A ball screw under a moving arm needs its far end supported, and the arm needs something to meet the end-stop buffer. One part does both. Datums: the underside of the head's floor, the arm's middle line, and the part's face toward the slide.

- Floor: 12 mm thick, two 6.6 mm holes 45 mm to each side of the middle and 10 mm behind the face.
- Screw axis 27.2 mm below the floor, on the middle. Bearing 6001 (12 × 28 × 8 mm); it must float as the 1.1 m screw warms by 20 K.
- Buffer, 16 mm in diameter: meets the face 51.2 mm below the floor, 42 mm to the front. Force up to 3 kN.
- A 7 mm motor cable rises 4.6 mm behind the face, 32 mm to the rear of the middle, and must not be pinched.
- A round motor unit stands 23.5 mm behind the face; the head is 127 mm wide.
- Six a year.

Bearing seat, stop face and cable way all lie on one side, so the block is milled from 6061 bar, 110 × 62 × 20 mm. The 20 mm leaves 3.5 mm to the motor unit. The 62 mm height carries the face below the buffer's lower edge at 59.2 mm.

The seat is 28.02 mm across and 10.5 mm deep, so the outer ring can slide. With the bearing 1 mm below the face, 1.5 mm is free behind it. The screw grows 1,100 × 0.0000115 × 20 = 0.25 mm. A 24 mm hole goes on through.

A groove 10 × 10 mm takes the cable inside the block's outline, where the slide cannot reach it.

Two M6 threads, 15 mm deep, hold the block to the floor. They are its weak point. At 3 kN the block tips about its rear edge, 10 mm from them. The front screw, almost in line with the buffer, takes nearly all of 3 × 51.2 / 10 = 15 kN, so it must be class 10.9 or stronger, and the floor's hold under its head is to be tested.

CAD program (CadQuery, mm):

```python
"""End block."""

import math
import cadquery as cq

STRIP = 9.2
LEAD_IN = 0.5
SLIDING = 0.02
PITCH = {3: 0.5, 4: 0.7, 5: 0.8, 6: 1, 8: 1.25, 10: 1.5, 12: 1.75, 16: 2, 20: 2.5}


def polar(radius, angle):
    return radius * math.cos(math.radians(angle)), radius * math.sin(math.radians(angle))


BLOCK = {20: dict(height=30), 25: dict(height=40)}
END_BEARING = (12, 28, 8)
END_BORE = END_BEARING[1] + SLIDING
END_SEAT = 10.5
END_EYE = 24
BEAM_TOP = 993
SADDLE = (240, 260, 38)
SADDLE_Z = BEAM_TOP + STRIP + BLOCK[25]["height"]
SADDLE_TOP = SADDLE_Z + SADDLE[2]
CHANNEL_DEPTH = 10
ARM_BOTTOM = SADDLE_TOP + BLOCK[20]["height"] + STRIP
RADIAL_HOUSING_FOOT = 22
RADIAL_SCREW_Z = SADDLE_TOP - CHANNEL_DEPTH + RADIAL_HOUSING_FOOT
END_BLOCK, END_BLOCK_SCREWS = (110, 62, 20), [(0, -45), (0, 45)]
PLUG_ANGLE = 30
RISER_RADIUS = 64
RISER_GROOVE = 10
RISER = polar(RISER_RADIUS, PLUG_ANGLE)


def tap_blind(size, depth):
    """A tapped hole with its drill point, which goes down along -y from the origin."""
    core, floor = round(size - PITCH[size] + 0.01, 1) / 2, depth + 2 * PITCH[size]
    return (
        cq.Workplane("XY")
        .polyline([(0, 0), (size / 2, 0), (size / 2, -depth), (core, -depth), (core, -floor), (0, -floor - 0.6 * core)])
        .close()
        .revolve(360, (0, 0), (0, 1))
    )


def make_end_block():
    """z = 0 faces the saddle, and y = 0 meets the head's floor."""
    width, height, thick = END_BLOCK
    eye = [(0, RADIAL_SCREW_Z - ARM_BOTTOM)]
    end = (
        cq.Workplane("XY")
        .center(0, -height / 2)
        .rect(width, height)
        .extrude(-thick)
        .edges("|Z and <Y")
        .fillet(6)
    )

    # A bored hole with a lead-in
    end = (
        cq.Workplane("XY")
        .add(end.val())
        .pushPoints(eye)
        .cboreHole(END_EYE, END_BORE, END_SEAT)
        .faces(">Z")
        .edges(cq.selectors.RadiusNthSelector(-1))
        .chamfer(LEAD_IN)
    )

    groove = cq.Workplane("XY").center(RISER[1], -height / 2).rect(RISER_GROOVE, height).extrude(-RISER_GROOVE)
    end = end.cut(groove)

    screw = tap_blind(6, 15)
    for _, v in END_BLOCK_SCREWS:
        end = end.cut(screw.translate((v, 0, -thick / 2)))
    return end


result = make_end_block()
```
